A push-on propeller, a motor bell and two bearings share this shaft. Heights run from the underside of the motor.

The bearings, 1.5 mm bore, lie at 0 to 2 and 6.3 to 8.3 mm. A 0.3 mm washer lies outside each. The bell's 1.48 mm bore starts at 8.6 and ends at 10.6, and the shaft is pressed into it. The propeller's hole, for a 1.5 mm shaft, ends in a step at 17.5. Below the lower washer, a 0.3 mm E-clip for a 1.2 mm groove takes the propeller's pull of 1.2 N, with 0.1 mm of end play. The lower end must stay inside a frame that reaches down to -2.4.

Propellers go on with some 70 N while a pin backs the shaft from below; none of that may pass the bearing balls. In a crash, 40 N can strike sideways at 16 mm. Storage may be damp. We need 12,000 a year.

The crash sets the material. At the middle of the upper bearing, 40 N on a lever of 8.7 mm gives 40 x 8.7 / 0.325 = 1,070 MPa. Soft steel would bend, so the shaft is 420 stainless, turned, hardened and then ground. It also resists damp.

One diameter can't both slide and grip. Up to the top of the upper bearing the shaft is 1.49 mm and slides through both inner rings, so a push on the propeller goes straight down to the pin. A taper over the washer's 0.3 mm leads to the full 1.5 mm, which presses into the bell and holds the propeller.

The shaft is 19 mm long and ends at -1.5, which leaves it 0.9 mm inside the frame. The clip's groove is 0.4 mm wide and starts 0.8 mm from that end, for 0.1 mm of end play. Both ends have 0.3 mm chamfers.

The model, in OpenSCAD:

```openscad
// Shaft. z = 0 is its lower end, 1.5 mm below the underside of the motor.

$fn = 96;

TUBE_TOP = 8.3;
RING_Z = 4;
RING_H = 4.6;
RIM_Z = RING_Z + RING_H;
SHAFT_D = 1.5;
SHAFT_Z = -1.5;
SHAFT_L = 19;
SHAFT_LEAD_IN = 0.3;
JOURNAL_D = SHAFT_D - 0.01;  // below the bell top, the shaft is a sliding fit in both bearings
JOURNAL_L = TUBE_TOP - SHAFT_Z;
TAPER_L = RIM_Z - TUBE_TOP;  // the taper leads its full size into the bell top
WASHER_T = 0.3;
CLIP_T = 0.3;
GROOVE_D = 1.2;
GROOVE_W = 0.4;
END_PLAY = 0.1;
CLIP_Z = -WASHER_T - END_PLAY - CLIP_T;

module shaft() {
    rotate_extrude()
        difference() {
            polygon([
                [0, 0],
                [JOURNAL_D / 2 - SHAFT_LEAD_IN, 0],
                [JOURNAL_D / 2, SHAFT_LEAD_IN],
                [JOURNAL_D / 2, JOURNAL_L],
                [SHAFT_D / 2, JOURNAL_L + TAPER_L],
                [SHAFT_D / 2, SHAFT_L - SHAFT_LEAD_IN],
                [SHAFT_D / 2 - SHAFT_LEAD_IN, SHAFT_L],
                [0, SHAFT_L]
            ]);
            // clip groove
            translate([GROOVE_D / 2, CLIP_Z - SHAFT_Z])
                square([SHAFT_D, GROOVE_W]);
        }
}

shaft();
```
